- Left half of a walking toy's gear case; it meets the right half at x = 0. Datum: x left, y rearward, z from the floor.
- Motor: upright, its flat side at x = 1.55, z = 271 to 291.
- Gear pins: 2 × 32 mm, centred on x = 0, at z = 256.2, 245.7 and 235.2. Their gears end at x = 2, 5.4 and 14.
- Output gear: 21.1 mm across, z = 222, to x = 13.7. Beyond it an 8.25 mm crank hub turns from x = 23 to 29.6.
- The torso clasps the case in a 12.5 mm ring round that axis at x = 27.8.
- Fixed leg pins at z = 184: 6 mm at y = 0, 4 mm at y = ±14; their collars seat at x = 25.3.
- The right half's 5.4 mm screw posts reach x = 1.5 at (y, z) = (−15.5, 288), (−15.5, 238), (−9.4, 199).
- Torso posts end at y = 9, x = 21.5, z = 232 and 277.
- Load: 32 N fore and aft on the 6 mm pin at x = 38 with a leg held at mid-stroke, and more near the ends of its swing; 20 N upward on a 4 mm pin at x = 40.
- 100,000 a year.

One moulding has to place a motor, three gear pins, a crank and three leg pins, so I draw them all in one mould half, where they cannot drift apart. ABS with 2 mm walls is stiff enough and cheap.

Inside, bosses stop the gears at x = 2.1, 5.6 and 14.2, which leaves them 0.1 to 0.2 mm. Two ribs end 0.05 mm from the motor's flat; they keep it in the other half, but do not clamp it.

A boss 12.4 mm across carries the crank's hub out to x = 29.4, close to the push of the leg, and the torso clasps it there.

The leg pins are long, and a bore that is tight all the way would need a hard press. Each bore is free except for its last 2.8 mm, at 5.92 and 3.94 mm. The 6 mm pin sees 32 N × 12.7 mm, about 19 MPa, and a 4 mm pin 20 N × 14.7 mm, about 47 MPa. Both are little for steel.

The heads of the case screws bear on three open lugs at x = 3.3, beside the case; its wall is grooved there, down to 1.2 mm, to let head and driver past. Two forked ears, 2.6 mm thick, sit on the torso's posts; their open slots forgive small errors between the mouldings.

The part in FreeCAD (millimetres):

```python
"""Gear case left."""

import math
import FreeCAD as App
import Part
from FreeCAD import Vector


def rect(u0, u1, v0, v1, r=0):
    return [(u0, v0, r), (u1, v0, r), (u1, v1, r), (u0, v1, r)]


WALL = 2
RIB = 1.4
PIN_DRAFT = 0.6  # degrees
CORNER_R = 1
ROOT_R = 0.5
PLAY = 0.2  # between mouldings that move
KNURL_FIT = 0.08  # a bore under its pin's size; the knurl's crests stand 0.15 over the pin
ABS_FIT = 0.985  # of the pin's size, where the thin pins would crack ABS with that much
FAR = 70  # longer than any boss
CLEAR_D = 2.9
WELL_D, WELL_BOSS_D, WELL_FLOOR, SOCKET = 5.6, 8.4, 1.8, 1.5  # the post's tip enters a socket in the well's end
HIP_Z = 184
CRANK_RISE = 38
CRANK_Z = HIP_Z + CRANK_RISE
LINK_Y = 14  # a levelling link stands this far behind the lever, and one as far ahead
LINKS = (LINK_Y, -LINK_Y)
HIP_PIN_D = 6
LINK_PIN_D = 4
HIP_HUB = (27, 49)  # from x, to x
MODULE = 0.5
OUTPUT_MODULE = 0.6
PINION_TEETH = 10
WHEEL_TEETH = 32
OUTPUT_TEETH = 34
THIRD_Z = CRANK_Z + OUTPUT_MODULE * (PINION_TEETH + OUTPUT_TEETH) / 2
SECOND_Z = THIRD_Z + MODULE * (PINION_TEETH + WHEEL_TEETH) / 2
CROWN_Z = SECOND_Z + MODULE * (PINION_TEETH + WHEEL_TEETH) / 2
MOTOR_X, MOTOR_Z = -6, CROWN_Z + 14.6  # its front face
MOTOR_FLATS = 15.1
MOTOR_L = 25
MOTOR_CAP = 5
CROWN_X, SECOND_X, THIRD_X = (-7, -1.8, 2), (-1.5, 1.5, 5.4), (1.8, 4.8, 14)  # each gear's start, step and end
GEAR_PIN_D, GEAR_PIN_L = 2, 32
CRANK_X = (23, 29.6, 33.6)
CRANK_HUB_D = 8.4
CASE_X, CASE_Y, CASE_FOOT_X = 17, 13.5, 9.3
CASE_TOP = MOTOR_Z + MOTOR_L + 0.1 + WALL
CASE = rect(-CASE_Y, CASE_Y, CRANK_Z - CASE_Y, CASE_TOP, 3.5)
CASE_FOOT = [(-7, CRANK_Z - 6), (-7, HIP_Z + 9), (-LINK_Y - 5.5, HIP_Z + 5.8, 4), (-LINK_Y - 5.5, HIP_Z - 5.8, 4),
             (LINK_Y + 5.5, HIP_Z - 5.8, 4), (LINK_Y + 5.5, HIP_Z + 6, 4), (9, CRANK_Z - 6)]
CASE_SCREWS = [(-15.5, 288), (-15.5, 238), (-9.4, 199)]
SCREW_SEAT = WELL_FLOOR + SOCKET
EAR_Y, EAR_X, EAR_Z = (6.4, 9), 21.5, (232, 277)
CASE_PINS = [(0, HIP_PIN_D), *[(y, LINK_PIN_D) for y in LINKS]]
CRANK_BOSS_D = CRANK_HUB_D + 2 * WALL
CRANK_BOSS_X = CRANK_X[1] - PLAY
PIN_LAND = 2.8
COLLAR_T = 1.5
PIN_SEAT_X = HIP_HUB[0] - PLAY - COLLAR_T


def corners(outline):
    """For each corner (y, z, radius): its place, its radius, and the ways back and on."""
    points = [Vector(0, p[0], p[1]) for p in outline]
    return [(p, o[2] if len(o) > 2 else 0, (a - p).normalize(), (b - p).normalize())
            for a, p, b, o in zip(points[-1:] + points, points, points[1:] + points[:1], outline)]


def inset(outline, by):
    sense = math.copysign(1, sum(a[0] * b[1] - b[0] * a[1] for a, b in zip(outline, outline[1:] + outline[:1])))
    out = []
    for p, r, back, on in corners(outline):
        turn = sense * on.cross(back).x
        q = p + (back + on) * (by / turn)
        out.append((q.y, q.z, max(r - math.copysign(1, turn) * by, 0.2) if r else 0))
    return out


def loop(outline, x):
    ends, edges = [], []
    for p, r, back, on in corners(outline):
        p = p + Vector(x, 0, 0)
        if r:
            half = back.getAngle(on) / 2
            middle = (back + on).normalize()
            ends.append([p + back * (r / math.tan(half)), p + middle * (r / math.sin(half) - r), p + on * (r / math.tan(half))])
        else:
            ends.append([p])
    for this, following in zip(ends, ends[1:] + ends[:1]):
        if len(this) > 1:
            edges.append(Part.Arc(*this).toShape())
        if (this[-1] - following[0]).Length > 1e-5:
            edges.append(Part.makeLine(this[-1], following[0]))
    return Part.Wire(edges)


def taper(length):
    return abs(length) * math.tan(math.radians(PIN_DRAFT))


def prism(outline, x0, x1):
    """An outline at x0, extruded to x1 and narrowing by the draft."""
    return Part.makeLoft([loop(outline, x0), loop(inset(outline, taper(x1 - x0)), x1)], True, True)


def turned(at, profile):
    """A closed profile of (radius, x), revolved about the line along X through at."""
    y, z = at
    points = [Vector(x, y + 0.6 * r, z + 0.8 * r) for r, x in profile]
    flat = Part.Face(Part.makePolygon(points + points[:1]))
    return flat.revolve(Vector(0, y, z), Vector(1, 0, 0), 360)


def post(at, root, tip, d):
    """A round boss, or the core pin of a hole: d across at its tip, and wider toward its root."""
    return turned(at, [(0, root), (d / 2 + taper(tip - root), root), (d / 2, tip), (0, tip)])


def coved(outline, end):
    """The room in an outline, with all its edges rounded, but for those of its mouth."""
    inner = inset(outline, WALL)
    room = prism(inner, -1, end)
    sharp = [Vector(-1, y, z) for y, z, r in inner if not r]
    edges = []
    for e in room.Edges:
        x = e.CenterOfMass.x
        on_corner = any(v.Point.distanceToPoint(p) < 0.01 for v in e.Vertexes for p in sharp)
        if x > end - 0.01 or (x > 0 and on_corner):
            edges.append(e)
    return room.makeFillet(CORNER_R, edges)


def rings(shape, x, places):
    """The round edges at x that are centred on the places."""
    centres = [Vector(x, y, z) for y, z in places]
    return [e for e in shape.Edges if any(e.CenterOfMass.distanceToPoint(c) < 0.1 for c in centres)]


def well(at):
    """The seat and the way in to it, the hole for the shank and the socket for the post."""
    mouth = WELL_D / 2 + taper(FAR)
    profile = [(0, -FAR), (mouth, -FAR), (WELL_D / 2, 0), (CLEAR_D / 2, 0), (CLEAR_D / 2, WELL_FLOOR), (WELL_D / 2, WELL_FLOOR),
               (WELL_D / 2 + 0.1, WELL_FLOOR + SOCKET + 0.1), (0, WELL_FLOOR + SOCKET + 0.1)]
    return turned(at, [(r, SCREW_SEAT - h) for r, h in profile])


def case_bores():
    """For the crank's hub, the hip pin and the link pins; the pins are tight at the ends of their bosses."""
    boss = PIN_SEAT_X
    land, bores = boss - PIN_LAND, [post((0, CRANK_Z), 0, CRANK_BOSS_X, CRANK_HUB_D + PLAY)]
    for y, d in CASE_PINS:
        free, tight = d / 2 + 0.1, max(d - KNURL_FIT, d * ABS_FIT) / 2
        bores.append(turned((y, HIP_Z), [(0, 0), (free + taper(land), 0), (free, land - 0.4), (tight, land), (tight, boss), (0, boss)]))
    return bores


def cradle_rib(z, tip, root):
    """A rib across the case, thicker toward its root."""
    y, t = CASE_Y - 1, taper(root - tip)
    z0, z1 = z - RIB / 2, z + RIB / 2
    # drawn with its height along Y, then turned so that Y, Z, X become X, Y, Z
    rib = Part.makeWedge(z0, tip, -y, -y - t, z0 - t, z1, root, y, y + t, z1 + t)
    return rib.rotated(Vector(0, 0, 0), Vector(1, 1, 1), -120)


def fork(z):
    r = CLEAR_D / 2
    arc = Part.Arc(Vector(EAR_X, 0, z + r), Vector(EAR_X - r, 0, z), Vector(EAR_X, 0, z - r)).toShape()
    sides = Part.makePolygon([Vector(EAR_X, 0, z - r), Vector(EAR_X + 6, 0, z - r), Vector(EAR_X + 6, 0, z + r), Vector(EAR_X, 0, z + r)])
    return Part.Face(Part.Wire([arc] + sides.Edges)).extrude(Vector(0, CASE_Y, 0))


thrusts = (CROWN_X[2] + PLAY / 2, SECOND_X[2] + PLAY, THIRD_X[2] + PLAY)

pins = [(0, z) for z in (CROWN_Z, SECOND_Z, THIRD_Z)]
floor, can = CASE_X - 1, MOTOR_X + MOTOR_FLATS / 2 + 0.05

case = prism(CASE, 0, CASE_X).fuse(prism(CASE_FOOT, 0, CASE_FOOT_X)).removeSplitter()
case = case.makeFillet(WALL, [e for e in case.Edges if e.CenterOfMass.x > CASE_X - 0.01])

case = case.fuse(post((0, CRANK_Z), floor, CRANK_BOSS_X, CRANK_BOSS_D))
case = case.makeFillet(CORNER_R, rings(case, CASE_X, [(0, CRANK_Z)]))

case = case.fuse([post((y, HIP_Z), CASE_FOOT_X - 1, PIN_SEAT_X, d + 2 * WALL + 0.4) for y, d in CASE_PINS])
case = case.makeFillet(ROOT_R, rings(case, CASE_FOOT_X, [(y, HIP_Z) for y, d in CASE_PINS]))

bosses = [post(at, floor, CASE_X + 1, 5) for at in pins]
bosses += [post(at, 0, SCREW_SEAT, WELL_BOSS_D - 0.4) for at in CASE_SCREWS]
case = case.fuse(bosses).removeSplitter()
case = case.cut([coved(CASE, CASE_X - WALL), coved(CASE_FOOT, CASE_FOOT_X - WALL)])

case = case.fuse([post(at, floor, x, 5) for at, x in zip(pins, thrusts)])
case = case.makeFillet(ROOT_R, rings(case, CASE_X - WALL, pins))

cradle = (MOTOR_Z + 3, MOTOR_Z + MOTOR_L - MOTOR_CAP - 3)
case = case.fuse([cradle_rib(z, can, floor) for z in cradle])
roots = []
for e in case.Edges:
    c = e.CenterOfMass
    in_rib = abs(c.y) < CASE_Y - 1.5 and any(abs(c.z - z) < 1 for z in cradle)
    if in_rib and (c.x > can + 0.01 or abs(c.y) > 1):  # all but the long edges of the ribs' tips
        roots.append(e)
case = case.makeFillet(ROOT_R, roots)

case = case.cut([well(at) for at in CASE_SCREWS])

# forked ears for the screws into the torso
case = case.fuse([prism(inset(rect(*EAR_Y, z - 4.5, z + 4.5, 0.6), -taper(EAR_X - CASE_X - 0.5)), floor, EAR_X + 3.5) for z in EAR_Z])
roots = []
for e in case.Edges:
    c = e.CenterOfMass
    if abs(c.x - CASE_X) < 0.01 and EAR_Y[0] - 0.3 < c.y < EAR_Y[1] + 0.3 and any(abs(c.z - z) < 4.8 for z in EAR_Z):
        roots.append(e)
case = case.makeFillet(ROOT_R, roots)

gear_pin_holes = [post(at, 0, GEAR_PIN_L / 2 + PLAY, GEAR_PIN_D + 0.02) for at in pins]
case = case.cut([fork(z) for z in EAR_Z] + gear_pin_holes + case_bores())

result = case
Part.show(result)
```
